- Roofs the battery bay of a toy quadcopter, keeps wires out of it and holds the battery socket.
- Datum: ground z = 0, y to the tail, x = 0 on the centre line.
- Pack: 27.5 mm wide, top at z 26.6, front y −23. It slides out rearward through a mouth at y 34 and needs 0.25 mm above it.
- Its latch, 11.4 mm wide, rises behind y 10.
- Circuit board: underside z 29.6. Two 1.4 × 5 mm screws come from below at x ±11.6, y −14.6, through board and frame into the roof.
- Roof ribs end at z 27.75, at y 29.5, outside x ±11.
- Socket: 7.5 × 7 × 5.1 mm, centre z 21.5, mouth y −24.3, floating 0.15 mm sideways. It arrives from below on its wires. A 0.9 mm cross rib under its middle, from the belly, takes the plug's force.
- The arms' wires run outside x ±15 and come in to the board above z 28. Those of the headlamps and the socket rise in front of the bay, ahead of y −24, and pass over the frame to the board.
- 50,000 a year.

The latch needs the middle of the bay open, so the frame is a pair of long lips, joined by a front plate and one cross strip at y 1. The lips lie at z 26.85, 0.25 mm over the pack, and hold it down from end to end. Their rear undersides are bevelled to lead it in.

Skirts 0.9 mm thick hang from the lips down to z 21, just outside the pack, and keep the wires away from it. The roof ribs land on the rear ends of the lips, so two screws in front are enough. Each screw has a boss up to the board with a well for its head, which keeps the head clear of the pack.

The socket's pocket is open below, so the socket is laid in after the frame is fixed. Slots in its side walls straddle the cross rib with 0.1 mm each side, and the plug's force goes into the belly. All of it is one ABS injection moulding, drawn straight up and down.

CAD program (build123d, mm):

```python
"""Bay frame. Its lips hold the pack down from end to end, its skirts keep the leads out of the bay, and its pocket holds the battery socket"""

import math
from build123d import *

SEAM = 21  # upper and lower shell meet here
WALL = 1
RIB = 0.9  # the least that fills
DRAFT = 0.6
GAP, PLAY = 0.1, 0.3  # where pieces locate each other, and where one must pass or catch
PACK_HALF = 13.7
PACK_Z = (16.2, 26.6)
PLUG_NOSE = (5.4, 6, 3)
PLUG_Z = 21.5
PIN_PITCH = 2
SOCKET = (7.5, 7, 5.1)
SOCKET_Y = -24.3
SOCKET_FLOAT = 0.15
BAY_PLAY = 0.25
RAIL_Y = (-22, 0, 29, 34)
LIP_X = (11, 13.3)
SKIRT_Y = 24.5
BRIDGE_Y = -19.5
LIP_Z = PACK_Z[1] + BAY_PLAY, PACK_Z[1] + BAY_PLAY + RIB
BOARD_Y = 1
BOARD_Z = 29.6
BOARD_HOLES = [(x, y) for y in (-15.6, 15.6) for x in (-11.6, 11.6)]
SCREW_D = 1.4
SCREW_HEAD_D = 2.7


def slope(angle):
    return math.tan(math.radians(angle))


def turned(profile):
    """A solid of revolution about z from points (r, z)."""
    with BuildPart() as solid:
        with BuildSketch(Plane.XZ):
            Polygon(*profile, align=None)
        revolve()
    return solid.part


def post(r, tip, root, draft=DRAFT):
    """A round boss or pin of radius r at its tip, with draft toward its root."""
    return turned([(0, tip), (r, tip), (r + abs(root - tip) * slope(draft), root), (0, root)])


def rib(x, y, tip, root, corner=0):
    """A rib over the ranges x and y at its tip, with draft toward its root."""
    grow = 2 * abs(root - tip) * slope(DRAFT)
    with BuildPart() as solid:
        with BuildSketch(Plane((sum(x) / 2, sum(y) / 2, root), x_dir=(1, 0, 0), z_dir=(0, 0, tip - root))):
            Rectangle(abs(x[1] - x[0]) + grow, abs(y[1] - y[0]) + grow)
        extrude(amount=abs(root - tip), taper=DRAFT)
        if corner:
            fillet(solid.edges().group_by(Axis.Z)[1], corner)
    return solid.part


def across(profile, x):
    """A profile of points (y, z) drawn out over the range x."""
    with BuildPart() as solid:
        with BuildSketch(Plane.YZ.offset(min(x))):
            Polygon(*profile, align=None)
        extrude(amount=abs(x[1] - x[0]), dir=(1, 0, 0))
    return solid.part


def about(middle, width):
    return middle - width / 2, middle + width / 2


def board_screws():
    return [Pos(x, BOARD_Y + y) for x, y in BOARD_HOLES]


def frame_wells():
    return [place * post(SCREW_HEAD_D / 2 + 0.12, BOARD_Z - WALL, LIP_Z[0] - 1) for place in board_screws()[:2]]


skirt_x, mouth = PACK_HALF + PLAY, RAIL_Y[-1] - 0.5
room_x, room_y = about(0, SOCKET[0] + 2 * SOCKET_FLOAT), (SOCKET_Y - SOCKET[1] - GAP, SOCKET_Y + GAP)
socket_foot, socket_top = about(PLUG_Z, SOCKET[2])
with BuildPart() as frame:
    with BuildSketch(Plane.XY.offset(LIP_Z[0])):
        half = [(LIP_X[0], BRIDGE_Y), (LIP_X[0], mouth), (LIP_X[1], mouth), (LIP_X[1], SKIRT_Y + 2), (skirt_x + RIB, SKIRT_Y), (skirt_x + RIB, room_y[1] + RIB),
                (LIP_X[0], room_y[1]), (room_x[1] + RIB, room_y[1]), (room_x[1] + RIB, room_y[0] - RIB)]
        Polygon(*half[::-1], *[(-x, y) for x, y in half], align=None)
        with Locations((0, BOARD_Y)):
            Rectangle(2 * LIP_X[1], 2.6)
    extrude(amount=RIB)
    add(across([(mouth - 2, LIP_Z[0]), (mouth, LIP_Z[0]), (mouth, LIP_Z[0] + 0.4)], about(0, 2 * skirt_x)), mode=Mode.SUBTRACT)
    for side in (-1, 1):
        add(rib((side * skirt_x, side * (skirt_x + RIB)), (room_y[1] + RIB + GAP, SKIRT_Y), SEAM, LIP_Z[1]))
        with BuildSketch(Plane.XY.offset(SEAM)):
            Polygon(*[(side * (skirt_x + dx), SKIRT_Y + dy) for dx, dy in ((-0.1, -2), (0.5, 0.2), (-0.1, 0.2))][::side], align=None)
        extrude(amount=LIP_Z[0] - SEAM, mode=Mode.SUBTRACT)
    # The pocket is open below, and its side walls straddle the belly's pedestal, which takes the push and pull of the plug
    add(rib((room_x[0] - RIB, room_x[1] + RIB), (room_y[0] - RIB, room_y[1] + RIB), socket_foot - 1.5, LIP_Z[1]))
    add(rib(room_x, room_y, LIP_Z[0], socket_foot - 2), mode=Mode.SUBTRACT)
    add(rib(about(0, RIB), (room_y[0] - RIB / 2, room_y[1] + RIB / 2), socket_top + 2 * SOCKET_FLOAT, LIP_Z[1]))
    add(rib(about(0, PLUG_NOSE[0] + 0.9), about(room_y[1], 3), PLUG_Z + PLUG_NOSE[2] / 2 + 0.6, socket_foot - 2), mode=Mode.SUBTRACT)
    add(rib(about(0, 2 * PIN_PITCH + 0.4), about(room_y[0], 3), PLUG_Z + 1.5, socket_foot - 2), mode=Mode.SUBTRACT)
    middle = sum(room_y) / 2
    slot = [(RIB / 2 + GAP, socket_foot + PLAY), (RIB / 2 + GAP + 0.02, socket_foot - 1), (RIB / 2 + 0.7, socket_foot - 1.6)]
    add(across([(middle + way * y, z) for way in (1, -1) for y, z in slot[::way]], about(0, SOCKET[0] + 4)), mode=Mode.SUBTRACT)
    add([place * post(2.4, BOARD_Z, LIP_Z[0]) for place in board_screws()[:2]])
    add(frame_wells() + [place * post(SCREW_D / 2 + 0.1, LIP_Z[0], BOARD_Z + 1) for place in board_screws()[:2]], mode=Mode.SUBTRACT)

result = frame.part
```
